- Closes each end of a robot's rail, stops the robot and trips its limit switch.
- Datum: the rail's end face, x into the rail, y from the web's middle, z from the underside.
- Rail end: 56 × 60 mm, with M4 threads in the web at z = 6 and 54.
- The robot's bumpers meet it at y = ±34.5, z = 23, through two bought rubber buffers, 15 mm long with M4 studs. Energy: 1.25 J.
- Limit switch: y = −46 to −56, top at z = 44, which may rise 0.5 mm. At buffer contact its middle is at x = 119. It must trip 25 mm earlier. It senses steel at 4 mm and aluminium at about 1.6 mm.
- A power plug, 31.4 × 27.4 mm, enters at z = 30 at one end; its flange has holes at y = ±22. At the other end an entry piece passes there, y = −6.5 to 14, 26 mm high.
- The robot's body passes below z = −9.5. Above that, at buffer contact, a guide roller 22 mm across stands at x = 35, y = −39.5, from z = −1 to 8 with its screw. At one end a hanger's clamps reach y = ±45, from x = 10 to 90 and above z = 51.
- Damp barn air. 200 a year.

Three jobs at one place suggest one bent sheet. It is steel because the switch must see it across 2 mm, where aluminium would be out of reach. Laser cutting and one bend need no tool, and zinc plating resists the damp.

The 4 mm plate spans y = −53 to 45 and z = −4 to 60. It has tapped M4 holes for the buffers, M3 holes for the plug's flange, and a 32 × 28 mm window.

If the buffers squash 5 mm, 1.25 J peaks at 500 N, or 250 N each. At the web, window and screw holes leave 27 mm of plate: 250 × 34.5 / 72 = 120 MPa, about half of yield.

The bent side narrows after 20 mm to a finger 14 mm high, which reaches x = 150. It passes 2 mm over the switch and should trip it about 31 mm before contact. But the switch's 4 mm reach is rated for a plate 12 mm wide, and it sees only the finger's 4 mm edge. Its reach to such an edge must be measured before the part is made; if it is under 2.5 mm, a switch of longer reach is needed.

The model, in FreeCAD:

```python
"""End stop. Closes the rail's end and carries the buffers; its long finger trips the limit switch."""

import math
import FreeCAD as App
import Part
from FreeCAD import Vector

UP = Vector(0, 0, 1)
AHEAD = Vector(-1, 0, 0)
SIDES = (-1, 1)
CLEAR = {2: 2.4, 2.5: 2.9, 3: 3.4, 4: 4.5, 5: 5.5, 6: 6.6, 8: 9}
RAIL_H = 60
END_SCREW_Z = (6, RAIL_H - 6)
STOP_T, STOP_Y, STOP_LOW, FLAG_Y, FLAG_L, FLAG_LOW, FLAG_ROOT = 4, 45, -4, 53, 150, 46, 20
FEED_WINDOW = (32, 28)
FEED_SCREW_Y = 22
BUFFER_Y = 34.5
TAB_Z = 23


def block(x, y, z):
    """A box between two sizes on each axis."""
    return Part.makeBox(x[1] - x[0], y[1] - y[0], z[1] - z[0], Vector(x[0], y[0], z[0]))


def hole(y, z, d):
    """A cutter of diameter d through the stop's plate."""
    return Part.makeCylinder(d / 2, STOP_T + 1, Vector(0.5, y, z), AHEAD)


def folded():
    """The section of the stop's sheet, bent to an inside radius of STOP_T."""
    inner, outer = STOP_T, 2 * STOP_T
    cx, cy = inner, -FLAG_Y + outer
    diagonal = math.sqrt(0.5)

    def point(x, y):
        return Vector(x, y, STOP_LOW)

    def bend(r):
        return Part.Arc(
            point(cx - r, cy),
            point(cx - r * diagonal, cy - r * diagonal),
            point(cx, cy - r),
        ).toShape()

    def line(a, b):
        return Part.LineSegment(point(*a), point(*b)).toShape()

    edges = [
        line((-STOP_T, STOP_Y), (-STOP_T, cy)),
        bend(outer),
        line((cx, -FLAG_Y), (FLAG_L, -FLAG_Y)),
        line((FLAG_L, -FLAG_Y), (FLAG_L, STOP_T - FLAG_Y)),
        line((FLAG_L, STOP_T - FLAG_Y), (cx, STOP_T - FLAG_Y)),
        bend(inner),
        line((0, cy), (0, STOP_Y)),
        line((0, STOP_Y), (-STOP_T, STOP_Y)),
    ]
    return Part.Face(Part.Wire(edges))


STOP_HOLES = [
    *[hole(s * BUFFER_Y, TAB_Z, 4) for s in SIDES],
    *[hole(s * FEED_SCREW_Y, RAIL_H / 2, 3) for s in SIDES],
]

width, height = FEED_WINDOW
window = block(
    (-STOP_T - 0.5, 0.5),
    (-width / 2, width / 2),
    ((RAIL_H - height) / 2, (RAIL_H + height) / 2),
)
end_holes = [hole(0, z, CLEAR[4]) for z in END_SCREW_Z]

stop = folded().extrude(UP * (RAIL_H - STOP_LOW))
stop = stop.cut(block((FLAG_ROOT, FLAG_L + 1), (-FLAG_Y - 1, 0), (STOP_LOW - 1, FLAG_LOW)))
stop = stop.cut([window, *end_holes, *STOP_HOLES])

result = stop.removeSplitter()
Part.show(result)
```
